This part carries a toy robot's head on its torso and lets the head turn without end and tilt 15 degrees each way.

Take the centre of the head's ball joint as datum, z up, y to the rear. The head's two shells close on a seat 7.2 mm across, with a lip 6 mm across below it. A 4.5 × 1.5 O-ring must sit on the upper half of the ball and brake it.

The torso also closes in two halves, along y. It has a 3.6 mm spigot along y at z −12.5, with bosses up to 6.4 mm across whose faces close to 2.3 mm. Above, from z −5.7 to −4.5, is a round seat of 4.9 mm.

A child may press 50 N straight down on the head. With the head tilted, it rests on the torso's rim, which leaves this part a pull of about 14 N and a moment of 50 N mm. The root must not rock. Indoor use; 200,000 a year.

The head hangs on one small ball, so the post must be tough, slide well and sit dead still in the torso. Moulded acetal does all three.

The ball is 7 mm. Its O-ring groove starts at the equator and runs 1.9 mm upward. The floor is 4.8 mm across there and narrows by 10 degrees toward the pole, which follows the seat and leaves the squeezed ring room. The lip bears below the equator, so a pull on the head bypasses the groove. A hole of about 1.8 mm from the pole cores the ball against sinking. The groove's thinnest section is still 10.6 mm², so 50 N gives 4.7 MPa.

The stem thickens from 4.4 to 5 mm, and the 4.9 mm seat nips it. Below is a flat eye, 8 × 11 × 2.4 mm, with a 3.5 mm hole pressed on the spigot. The bosses close to 2.3 mm and clamp it. With two grips some 7 mm apart, the root can't rock.

The model, in build123d:

```python
"""Neck post. About its ball. Its eye is pressed on the torso's upper spigot."""

import math
from build123d import *

ALONG_Y = Plane((0, 0, 0), (-1, 0, 0), (0, 1, 0))
ALONG_Z = Plane.XY
DRAFT = 1
NECK_Z = 76.5
TORSO_Z = 57
BALL_D = 6
ROOT_D = 4
NECK_BALL_D, NECK_STEM_D, NECK_ROOT_D = 7, 4.4, 5
NIP = 0.1
GROOVE_W = 1.9
STRETCH = 0.3
GROOVE_TAPER = 10
RING_BORE = 4.5
ANKLE_RING_BORE = 3.5
SOCKETS = {"neck": (NECK_BALL_D, RING_BORE, 6, 32, 4.6), "ankle": (BALL_D, ANKLE_RING_BORE, 5.2, 24, 3.2)}  # ball, ring, lip, the mouth's flare, far opening
SPIGOT_D = 3.6
WELL_BOSS_D = 6.4
TORSO_SCREW_Z = (7, -6.3)
EYE_T = 2.4
NECK_EYE_W = 8
NECK_EYE_L = 11
NECK_TAPER_END = 4.2


def tan(degrees):
    return math.tan(math.radians(degrees))


def post(plane, at, d, start, end, draft=0.0):
    """A round boss or hole of diameter d at start, which widens toward end by draft (narrows, if negative)."""
    base, length = Plane(plane.from_local_coords((*at, start)), plane.x_dir, plane.z_dir * math.copysign(1, end - start)), abs(end - start)
    return Solid.make_cone(d / 2, d / 2 + length * tan(draft), length, base) if draft else Solid.make_cylinder(d / 2, length, base)


def block(plane, at, w, h, r, start, end, draft=0.0):
    """The same for a rectangle with corner radius r."""
    grow = abs(end - start) * tan(max(draft, 0))
    wide_end, slim_end = (end, start) if draft > 0 else (start, end)
    with BuildPart() as part:
        with BuildSketch(plane.offset(wide_end)), Locations(at):
            RectangleRounded(w + 2 * grow, h + 2 * grow, r + grow) if r else Rectangle(w + 2 * grow, h + 2 * grow)
        extrude(amount=abs(end - start), dir=plane.z_dir * (slim_end - wide_end), taper=abs(draft))
    return part.solid()


def ball_end(plane, ball_d, stem_d, taper_end, length, root_d=ROOT_D):
    """A ball at the plane's origin, on a stem along its normal that thickens to the root."""
    neck = math.sqrt(ball_d ** 2 - stem_d ** 2) / 2
    with BuildPart() as part:
        with BuildSketch(Plane(plane.origin, plane.z_dir, plane.y_dir)):
            with BuildLine():
                RadiusArc((-ball_d / 2, 0), (neck, stem_d / 2), ball_d / 2)
                Polyline((neck, stem_d / 2), (taper_end, root_d / 2), (length, root_d / 2), (length, 0), (-ball_d / 2, 0))
            make_face()
        revolve(axis=Axis(plane.origin, plane.z_dir))
    return part.solid()


def ball_core(joint, z, way):
    """A hole in the pole of a ball at height z, which keeps it from sinking. The ball's stem points up (way = 1) or down."""
    return post(ALONG_Z, (0, 0), SOCKETS[joint][0] / 4, z + way * 1.5, z - way * 30, DRAFT)


def ring_groove(joint, z, way):
    """It carries the ball's O-ring, a little stretched. Its floor leans as the socket does, so that the squeezed ring has room to bulge."""
    ball_d, bore = SOCKETS[joint][:2]
    end = z - way * GROOVE_W
    return post(ALONG_Z, (0, 0), ball_d + 1, z, end) - post(ALONG_Z, (0, 0), bore + STRETCH, z, end, -GROOVE_TAPER)


drop = TORSO_Z + TORSO_SCREW_Z[0] - NECK_Z
with BuildPart() as part:
    add(ball_end(Plane.YX, NECK_BALL_D, NECK_STEM_D, NECK_TAPER_END, -drop - WELL_BOSS_D / 2 - 0.5, NECK_ROOT_D))
    add(block(ALONG_Y, (0, drop), NECK_EYE_W, NECK_EYE_L, 2.5, -EYE_T / 2, EYE_T / 2))
    add(post(ALONG_Y, (0, drop), SPIGOT_D - NIP, -2, 2), mode=Mode.SUBTRACT)
    add([ring_groove("neck", 0, -1), ball_core("neck", 0, -1)], mode=Mode.SUBTRACT)

result = part.part
```
